Two air channels run open along the top of an actuator's end cover, and a plate has to close them.

- Seat: a rebate 62.6 × 10 mm in the cover, 3 mm deep; nothing may stand above its rims.
- Two oval rubber seals lie in the seat's floor, centred 11.5 mm to each side of the middle and 1.2 mm off the rebate's long centre line, toward the actuator's body, 21.6 × 5.6 mm over all. They stand 0.3 mm proud and need most of that squeeze to stay tight.
- Fastened by two small-head M2 countersunk screws, 24.5 mm to each side of the middle. There is no room for more.
- Load: 1 MPa in both channels plus the seals' own push, 280 N upward in all.
- Indoor machine air, some handling.
- Volume: 40,000 a year.

Stiffness decides this part. The plate is a beam on two screws 49 mm apart, with 280 N spread between them. At the full 3 mm that the rebate allows and 9.6 mm wide, steel bows by about 5 × 280 × 49³ / (384 × 206,000 × 21.6) = 0.1 mm. That leaves 0.2 mm of the seals' 0.3 mm squeeze. Aluminium is a third as stiff and would bow by about 0.28 mm, which is nearly all of it.

So it is S235, blanked from bright strip to 62.2 × 9.6 mm, with 0.2 mm of play on every side. The screw holes are 2.2 mm, narrower than the plate is thick, so they are drilled in a jig and not punched. They are countersunk to 3.5 mm, which keeps the heads flush. Zinc plating with a passivated finish protects the steel.

CAD program (build123d, mm):

```python
"""Far plate."""

from build123d import *

WIDTH = 65
FAR_COVER_T = 10
PLATE_RIM, PLATE_PLAY, PLATE_CORNER = 1.2, 0.2, 0.5
FAR_PLATE_T = 3  # steel: 1 MPa in both channels and the seals' squeeze, 280 N, lift it 0.11 at most against 0.3 of squeeze
PLATE_SCREW_X = 24.5
PLATE_HOLE_D = 2.2
PLATE_CSK_D = 3.5
SIDES = (-1, 1)


def both_sides(x, z):
    return [(side * x, z) for side in SIDES]


cover_t = FAR_COVER_T
t = FAR_PLATE_T

with BuildPart() as plate:
    with BuildSketch():
        RectangleRounded(WIDTH - 2 * (PLATE_RIM + PLATE_PLAY), cover_t - 2 * PLATE_PLAY, PLATE_CORNER)
    extrude(amount=t)
    with Locations(*[(*at, t) for at in both_sides(PLATE_SCREW_X, 0)]):
        CounterSinkHole(PLATE_HOLE_D / 2, PLATE_CSK_D / 2, counter_sink_angle=90)

result = plate.part
```
